Between the two main girders of a 20 t cart, the deck needs support every 350 mm. This member spans from girder to girder: their facing sides are 756.8 mm apart and 304.8 mm deep, with tops level with the deck's underside and corners rounded to 19 mm. It is welded to both girders and to the deck.

The deck also overhangs the girders, so a load on its sides tries to roll them outward. That puts about 6 kN m of bending into each member, and 17 kN m if one had to take it all.

A cable pan hangs below on two M8 bolts, 130 mm either side of the cart's centreline, put in from underneath. Cables occupy the space from 298 mm below the deck's underside. Indoor use, some damp. Four per cart, 240 a year.

The rolling moment decides this part more than the deck's weight does, so I want depth where it meets the girders. A channel 254 mm deep, 76.2 wide and 9.5 mm thick has a section modulus of about 252,000 mm³. At 6 kN m it sees 24 MPa, and 67 MPa if one member takes all 17 kN m. The girders' rounded corners leave the ends of its top flange 2.5 to 19 mm short of them, so there the flange passes its force on through the deck. Even the web alone, welded over its lower 235 mm, would see 68 MPa, or 194 MPa at 17 kN m, and S355 yields at 355 MPa. The channel ends 44 mm above the cables.

A channel is open on one side, so a torch reaches its web and flanges, and its flat lower flange can take the pan's bolts directly. Two M8 threads are tapped there, 130 mm each side of the middle, with 8.4 mm of engagement and no nuts to hold from above. The piece is S355, sawn square to 756.8 mm.

The part in build123d (millimetres):

```python
"""Cross member."""

from build123d import *

SIDES = (-1, 1)  # left, right
GIRDER_W = 203.2
CHANNEL_H, CHANNEL_W, CHANNEL_WALL = 254, 76.2, 9.525
GIRDER_X = 480
MEMBER_L = 2 * GIRDER_X - GIRDER_W
POST_X = 130
UPWARD = (Align.CENTER, Align.MIN)


def channel_section():
    with BuildSketch() as section:
        Rectangle(CHANNEL_H, CHANNEL_W, align=UPWARD)
        with Locations((0, CHANNEL_WALL)):
            Rectangle(CHANNEL_H - 2 * CHANNEL_WALL, CHANNEL_W, align=UPWARD, mode=Mode.SUBTRACT)
    return section.sketch


def underside(depth, spots):
    """Places (y, z) on the lower face of a beam, whose x points up."""
    return [Plane((-depth / 2, y, z), z_dir=(-1, 0, 0)).location for y, z in spots]


MEMBER_TAPS = [(CHANNEL_W / 2, s * POST_X) for s in SIDES]


def channel(length):
    with BuildPart() as beam:
        extrude(channel_section(), length / 2, both=True)
    return beam.part


with BuildPart() as member:
    add(channel(MEMBER_L))
    with Locations(*underside(CHANNEL_H, MEMBER_TAPS)):
        Hole(8 / 2, 2 * CHANNEL_WALL)  # M8

result = member.part
```
